Where the tubes of a submersible's upper equipment frame meet, a welded joint piece takes them. In the tightest place a tube of 75 mm outside and 59 mm bore meets one of 60 and 48 mm, with 71.5° between their centre lines, which cross at one point. A flat foot plate lies 118 mm below that point and carries the joint. Up to 1.1 kN m of bending can pass to the foot. The tubes are sawn square and must seal against the sea at 9.1 MPa. Four are needed a year, and the other places have no foot plate.

A ball lets a square-cut tube seat at any angle, so none needs coping. Its size comes from the tightest pair. On a 120 mm ball the two tubes take up 35.6° and 28.6° from their centre lines, 64° of the 71.5° there is. On a 100 mm ball they would need 77° and collide.

A 50 mm stub reaches 118 mm from the centre down to the foot plate. Taking all the bending alone, it sees 1.1 kN m / 12,300 mm³ = 90 MPa. Beside a weld 6061-T6 softens to a yield of about 105 MPa, so the stub holds, but by a factor of only 1.2. Ball and stub are turned in one piece from solid 6061-T6, so the tubes' ends are sealed by metal. The stub's end has a 2 mm chamfer for the weld. A weld that only filled it would see 1.1 kN m / 3,480 mm³ = 316 MPa and break, so a fillet of 8 mm leg must run over it all round the stub; its 5.7 mm throat gives 13,000 mm³ and sees about 84 MPa. It must be laid with 5356 filler, which bears about 117 MPa in shear; 4043 bears only about 79 MPa and would break. Where there is no foot plate the stub stands free, and one drawing serves all four.

CAD program (CadQuery, mm):

```python
"""Bar node, drawn upside down: the tubes' centre lines cross at the origin, and the stub points up to the foot plate's face at z = 118."""

import cadquery as cq

BAR_BALL = 120
TANK_TOP = 2470
BAR_KNEE = (1065, -380, 2600)
FOOT_T = 12

ball = BAR_BALL
stub = 50
reach = BAR_KNEE[2] - TANK_TOP - FOOT_T

r = ball / 2

result = (
    cq.Workplane("XY")
    .circle(stub / 2)
    .extrude(reach)
    .faces(">Z")
    .chamfer(2)
    .union(cq.Workplane("XY").sphere(r))
)
```
